The top plate of a small robot takes a plug-in controller and is itself a circuit board. Coordinates start over the middle of the axle, x along it, y forward.

- M2 standoffs: (±32.5, 21.5) and (±32.5, −22.5).
- Controller pins, 0.64 mm square, 2.54 mm apart, running toward −y. At x = 27.9: 8 from y = 20.8 and 10 from −1.04. At x = −20.36: 6 from 20.8 and 8 from 3.02.
- Four ports: rows of four 0.5 mm square pins at 2 mm pitch along x, centred at x = 37.1, y = 13.05, 3.65, −5.75 and −15.15.
- Buzzer: 0.6 mm legs at (18.8, 2.5 ± 3.25).
- Infrared receiver: three 0.45 mm square legs at 2.54 mm pitch along x, centred at (−28.1, −30.3).
- Battery cells lie 2 mm below. A hand presses with 10 N.
- Shaft ends at x = ±43.6 should not catch on walls; the robot turns within 105 mm.

The plate carries circuits and a hand's weight, so it is FR4, etched and routed. A circle of 94 mm about the axle's middle turns without sweeping any extra space, and overhangs the shaft ends by 3.4 mm, so a wall alongside meets the plate before the shafts.

A thickness of 1.6 mm is enough. Taken as a strip 38 mm wide between standoffs 65 mm apart, 10 N in the middle gives 163 N mm / 16 mm³ = 10 MPa. It sags about 0.2 mm, well short of the cells.

The standoff holes are 2.2 mm, which lets M2 screws find their threads although four must line up. The controller's pins measure 0.91 mm across corners and get 1 mm holes. The 0.5 mm pins and the legs of buzzer and receiver get 0.8 mm.

A 24 × 6 mm slot, an 8.5 mm hole and five 3.2 mm holes near the front rim are also routed and drilled.

CAD program (CadQuery, mm):

```python
"""Deck board."""

import cadquery as cq

PCB = 1.6
M2_CLEAR = 2.2
POST_X, POST_FRONT_Y, POST_REAR_Y = 32.5, 21.5, -22.5
PITCH = 2
LEG_HOLE = 0.8
DECK_D = 94
DECK_SLOT_Y, DECK_SLOT = 7.7, (24, 6)
DECK_HOLE_Y, DECK_HOLE_D = 32.7, 8.5
RIM_HOLE_D, RIM_HOLES = 3.2, [(-25.3, 34.3), (-12.2, 40.8), (0, 40.8), (12.2, 40.8), (25.3, 34.3)]
UNO_PITCH, UNO_ROWS, UNO_DIGITAL_X, UNO_FRONT_Y = 2.54, 48.26, 27.9, 20.8  # Arduino UNO R3 sockets
UNO_DIGITAL_GAP, UNO_ANALOG_GAP = 4.06, 5.08
UNO_HOLE = 1
PORT_X = 37.1
PORT_Y = -0.5
PORT_APART = 9.4
PORT_SIZE = (9.9, 4.5, 6)
PORT_PIN_Y = 1.7 - PORT_SIZE[1] / 2  # the pins stand nearer the keyway's wall
BUZZER_AT = (18.8, 2.5)
BUZZER_LEGS = 6.5
RECEIVER_AT = (-28.1, -30.3)


def both(x, y):
    """A point and its mirror image across the centre line."""
    return [(-x, y), (x, y)]


def row(count, pitch):
    return [(k - (count - 1) / 2) * pitch for k in range(count)]


FRONT_POSTS, REAR_POSTS = both(POST_X, POST_FRONT_Y), both(POST_X, POST_REAR_Y)
PORTS = [(PORT_X, PORT_Y + y) for y in row(4, PORT_APART)]
PORT_ROWS = [(x, y + PORT_PIN_Y) for x, y in PORTS]
UNO_STRIPS = {  # first pin and count; the pins run toward the tail
    "D0": ((UNO_DIGITAL_X, UNO_FRONT_Y), 8),
    "D8": ((UNO_DIGITAL_X, UNO_FRONT_Y - 7 * UNO_PITCH - UNO_DIGITAL_GAP), 10),
    "A5": ((UNO_DIGITAL_X - UNO_ROWS, UNO_FRONT_Y), 6),
    "VIN": ((UNO_DIGITAL_X - UNO_ROWS, UNO_FRONT_Y - 5 * UNO_PITCH - UNO_ANALOG_GAP), 8),
}

result = (
    cq.Workplane("XY")
    .circle(DECK_D / 2)
    .pushPoints([(0, DECK_SLOT_Y)])
    .slot2D(*DECK_SLOT)
    .pushPoints([(0, DECK_HOLE_Y)])
    .circle(DECK_HOLE_D / 2)
    .pushPoints(FRONT_POSTS + REAR_POSTS)
    .circle(M2_CLEAR / 2)
    .pushPoints(RIM_HOLES)
    .circle(RIM_HOLE_D / 2)
    .pushPoints([(x, y - k * UNO_PITCH) for (x, y), count in UNO_STRIPS.values() for k in range(count)])
    .circle(UNO_HOLE / 2)
    .pushPoints([(x + dx, y) for x, y in PORT_ROWS for dx in row(4, PITCH)])
    .circle(LEG_HOLE / 2)
    .pushPoints([(BUZZER_AT[0], BUZZER_AT[1] + dy) for dy in row(2, BUZZER_LEGS)])
    .circle(LEG_HOLE / 2)
    .pushPoints([(RECEIVER_AT[0] + dx, RECEIVER_AT[1]) for dx in row(3, UNO_PITCH)])
    .circle(LEG_HOLE / 2)
    .extrude(PCB)
)
```
